Between a robot's wrist and its tool reducer a piece is needed that joins motor and reducer on one axis, 400 a year, and keeps water out to IP67. The wrist's front face, taken as zero, has a 49 mm bore 7.5 mm deep and six M3 threads on a 55 mm circle. The motor, 44 mm in diameter, comes from behind with its face at zero, a 20 mm spigot 2 mm long and four M3 threads on a 28 mm circle. The reducer's 62 mm flange, 7 mm thick, seats at 18 mm, with a 48 mm body reaching 11 mm back and its six M3 × 30 screws on the same 55 mm circle; loads are 210 N at 44 mm from zero and 23 N m of twist.

Everything here is round and must be concentric, so the nose is turned from 6061-T6 bar.

Its body is 62 mm across, like the reducer's flange, and 18 mm long. The six screws pass through flange and nose together (7 + 18 = 25 mm) and bite 5 mm into the wrist, so no second set is needed. In the 7 mm wall between the 48 mm bore and the outside, each 3.4 mm hole keeps 1.8 mm of metal on either side.

A 3 mm web across the middle carries the motor, centred by its spigot. The motor's screw heads lie in front of the web and clear the reducer's body.

Behind, a 49 mm spigot 5 mm long enters the wrist. Its groove, 47.5 mm at the root, squeezes a 1 mm O-ring to 0.75 mm. The ring seals this joint only. The six threads lie outside it and open into the wrist, so their screws go in with thread locker all round, and the reducer's flange is bedded on the nose in liquid gasket. The spigot is bored to 45 mm for the motor. The outside is painted black, and a dimple marks the axis's zero.

The model, in CadQuery:

```python
"""Wrist nose."""

import cadquery as cq

SHEET = 3
LEAD_IN = 0.4
CLEARANCE = 3.4
SLIP = 0.02
ZERO_MARK = (2, 1.2)

GEAR_OD, GEAR_PCD, GEAR_N, GEAR_BODY = 62, 55, 6, 48
MOTOR_OD, MOTOR_PILOT, MOTOR_PCD = 44, 20, 28
WRIST_FRONT = 36
J6_SEAT = 54
NOSE_SPIGOT = 49
NOSE_RING_AT = -2.5
NOSE_GROOVE = (47.5, 1.3)

start = 2 * NOSE_RING_AT
end = J6_SEAT - WRIST_FRONT
spigot = (NOSE_SPIGOT - SLIP) / 2
outer = GEAR_OD / 2
root, wide = NOSE_GROOVE[0] / 2, NOSE_GROOVE[1]
motor = (MOTOR_OD + 1) / 2
pilot = MOTOR_PILOT / 2
seat = GEAR_BODY / 2

# The (radius, z) lines, with a lead-in on every corner that stands out
outside = [
    (spigot - LEAD_IN, start),
    (spigot, start + LEAD_IN),
    (spigot, NOSE_RING_AT - wide / 2),
    (root, NOSE_RING_AT - wide / 2),
    (root, NOSE_RING_AT + wide / 2),
    (spigot, NOSE_RING_AT + wide / 2),
    (spigot, 0),
    (outer - LEAD_IN, 0),
    (outer, LEAD_IN),
    (outer, end - LEAD_IN),
    (outer - LEAD_IN, end),
]
inside = [
    (motor + LEAD_IN, start),
    (motor, start + LEAD_IN),
    (motor, 0),
    (pilot + LEAD_IN, 0),
    (pilot, LEAD_IN),
    (pilot, SHEET - LEAD_IN),
    (pilot + LEAD_IN, SHEET),
    (seat, SHEET),
    (seat, end - LEAD_IN),
    (seat + LEAD_IN, end),
]

result = (
    cq.Workplane("XZ")
    .polyline(outside + inside[::-1])
    .close()
    .revolve(360, (0, 0, 0), (0, 1, 0))
    # reducer screws
    .copyWorkplane(cq.Workplane("XY", origin=(0, 0, end)))
    .polarArray(GEAR_PCD / 2, 0, 360, GEAR_N)
    .hole(CLEARANCE)
    # motor screws
    .copyWorkplane(cq.Workplane("XY", origin=(0, 0, SHEET)))
    .polarArray(MOTOR_PCD / 2, 45, 360, 4)
    .hole(CLEARANCE)
    # zero mark
    .copyWorkplane(cq.Workplane("XZ", origin=(0, -outer - 1, 13)))
    .circle(ZERO_MARK[0] / 2)
    .cutBlind(-(ZERO_MARK[1] + 1))
)
```
